A tall exhaust silencer is bolted down at its foot. Its head needs steadying from the sheet-metal bulkhead beside it.

- The silencer's shell is 450 mm across, of 2 mm steel. Its axis is upright, 348 mm from the bulkhead's face.
- The inlet pipe crosses the gap level, up to 219 mm across with its insulation.
- Two shoulder screws stand in the bulkhead, 90 mm below the inlet's axis and 150 mm either side of the silencer's. Their shoulders are 10 mm in diameter, with 4.4 mm free under the heads.
- Hot, the silencer grows upward by about 8 mm here.
- With its jacket it weighs an estimated 75 kg. A sideways jolt of 1 g puts about 0.5 kN on the stay.
- 200 sets a year, one stay each.

The head must be held sideways but left free to rise. A level plate suits this, as it is stiff in both level directions, and slots in its flange give the upward freedom.

It is laser-cut and folded from 4 mm S235. That thickness leaves 0.4 mm of play under the screw heads, so the flange can slide.

- **Saddle:** the plate is hollowed to the shell's 225 mm radius and welded along about 357 mm of arc, which spreads the force over the thin shell.
- **Width 360 mm:** it takes in the screws, 300 mm apart. A jolt along the bulkhead loads each with 0.5 × 348 / 300 = 0.6 kN.
- **Slots 22 × 10.5 mm, upright:** they allow 10 mm of growth, where 8 are expected, and 2 mm the other way.
- **Notch in the flange:** the 75 mm flange would run into the inlet's insulation, so a round cut clears it by 5 mm.

The model, in FreeCAD:

```python
"""Silencer stay, drawn upside down: z points down in the set, where the flange stands up from the plate.
x runs from the bulkhead's face toward the silencer, and y = 0 is in line with the silencer's axis.
z = 0 is the plate's underside as fitted, 145 below the inlet's axis."""

import FreeCAD as App
import Part
from FreeCAD import Vector
import math

SAE_X, CRANK_Z = 1500, 880  # face of the flywheel housing, height of the crankshaft
SHEET = 2  # canopy and cabinet
X, Y = Vector(1, 0, 0), Vector(0, 1, 0)


def slot(length, width, y, z, t):
    """A round-ended slot along z, through a sheet that lies on x = 0."""
    r = width / 2
    h = length / 2 - r
    a, b = Vector(0, y - r, z - h), Vector(0, y - r, z + h)
    c, d = Vector(0, y + r, z + h), Vector(0, y + r, z - h)
    outline = Part.Wire([
        Part.LineSegment(a, b).toShape(),
        Part.Arc(b, Vector(0, y, z + h + r), c).toShape(),
        Part.LineSegment(c, d).toShape(),
        Part.Arc(d, Vector(0, y, z - h - r), a).toShape(),
    ])
    return Part.Face(outline).extrude(X * t)


def angle(length, width, flange, t, r):
    """Folded sheet: its face lies on z = 0 and its metal below, with a flange down at x = 0."""
    y = -width / 2
    bend = r + t
    c = math.cos(math.radians(45))
    face = [Vector(bend, y, 0), Vector(bend * (1 - c), y, bend * (c - 1)), Vector(0, y, -bend)]
    back = [Vector(bend, y, -t), Vector(bend - r * c, y, r * c - bend), Vector(t, y, -bend)]
    profile = Part.Wire([
        Part.Arc(*face).toShape(),
        *Part.makePolygon([face[2], Vector(0, y, -flange), Vector(t, y, -flange), back[2]]).Edges,
        Part.Arc(*back[::-1]).toShape(),
        *Part.makePolygon([back[0], Vector(length, y, -t), Vector(length, y, 0), face[0]]).Edges,
    ])
    return Part.Face(profile).extrude(Y * width)


BEND_RADIUS = 4  # inside radius
SHOULDER = (10, 5)
SILENCER_AT = (3870, -380)
RADIATOR_X = (1890, 2020)
EXHAUST_Z = 1045
JACKET = 30
SILENCER_D = 450
BULKHEAD_X = SAE_X + RADIATOR_X[1] + SHEET
STAY_Z, STAY_L, STAY_W, STAY_T, STAY_FLANGE, STAY_BOLTS = 1780, 190, 360, 4, 75, (150, 55)  # steadies the silencer's head
STAY_TRAVEL = 12
INLET_D = 159

stay = angle(STAY_L, STAY_W, STAY_FLANGE, STAY_T, BEND_RADIUS)
silencer = Part.makeCylinder(SILENCER_D / 2, STAY_T, Vector(SILENCER_AT[0] - BULKHEAD_X, 0, -STAY_T))
inlet = Part.makeCylinder((INLET_D + 2 * JACKET + 10) / 2, STAY_T, Vector(STAY_T, 0, STAY_Z - CRANK_Z - EXHAUST_Z), -X)
slots = [
    slot(SHOULDER[0] + STAY_TRAVEL, SHOULDER[0] + 0.5, y, STAY_TRAVEL / 2 - 2 - STAY_BOLTS[1], STAY_T)
    for y in (-STAY_BOLTS[0], STAY_BOLTS[0])
]

result = stay.cut([silencer, inlet, *slots])
Part.show(result)
```
